A caster's swivel bearing has to be held under the end of a cart's front axle. The axle ends in a folded steel box, open below, 220 mm across the cart and 230 mm along it, whose middle lies 10 mm outboard of the swivel axis. This piece closes the box and carries the bearing housing: a 76 mm body that goes up through it and out by a 77 mm hole in the box's top, with a 118 mm flange below and six M6 screws on a 96 mm circle. Once the box is welded shut, nobody can reach inside. The wheel pushes up with 2.5 kN at 150 mm from the swivel axis, in any direction as the caster turns. Forty a year, outdoors.

The wheel's offset load puts 2.5 kN x 150 mm = 375 N m into the housing's flange. With six screws on a 48 mm radius, the hardest-pulled one takes 2 x 375 / (6 x 0.048) = 2.6 kN.

No nut can be held inside the closed box, so the threads must be in the plate. At 6 mm thick it gives an M6 screw one diameter of thread. S355 is strong enough for that and welds readily to the box.

The plate is a laser-cut rectangle of 220 x 230 mm, the size of the box, so that it can be welded all round its edge. The bore is 76.4 mm, which centres the housing with 0.2 mm of play all round. Bore and screw circle sit 10 mm off the plate's middle, to bring the bearing onto the swivel axis.

Rain runs in through the 0.5 mm gap round the housing at the box's top, and the flange covers the bore and all six screw holes below. With no other way out, water would stand on the plate and rust the box from inside. So the plate has two 10 mm drain holes at opposite corners, their centres 15 mm in from both edges, clear of the flange and the box's walls. When the cart leans sideways or fore and aft, one of them lies on the low side.

CAD program (CadQuery, mm):

```python
"""Head plate."""

import cadquery as cq

TRACK = 1600
WHEEL_X = TRACK / 2
HOUSING_D = 76
FLANGE_PCD = 96
FLANGE_SCREWS = 6
HEAD_X = (700, 920)
HEAD_LONG = 230
HEAD_PLATE_T = 6
DRAIN_D, DRAIN_IN = 10, 15  # the drains' centres lie so far in from both edges

plate = (
    cq.Workplane("XY")
    .center(sum(HEAD_X) / 2 - WHEEL_X, 0)
    .rect(HEAD_X[1] - HEAD_X[0], HEAD_LONG)
    .extrude(HEAD_PLATE_T)
    .edges("|Z")
    .fillet(4)
)
holes = (
    cq.Workplane("XY")
    .circle(HOUSING_D / 2 + 0.2)
    .extrude(HEAD_PLATE_T)
)
screws = (
    cq.Workplane("XY")
    .polarArray(FLANGE_PCD / 2, 0, 360, FLANGE_SCREWS)
    .circle(3)
    .extrude(HEAD_PLATE_T)
)
drains = (
    cq.Workplane("XY")
    .pushPoints([
        (HEAD_X[0] - WHEEL_X + DRAIN_IN, DRAIN_IN - HEAD_LONG / 2),
        (HEAD_X[1] - WHEEL_X - DRAIN_IN, HEAD_LONG / 2 - DRAIN_IN),
    ])
    .circle(DRAIN_D / 2)
    .extrude(HEAD_PLATE_T)
)

result = plate.cut(holes).cut(screws).cut(drains)
```
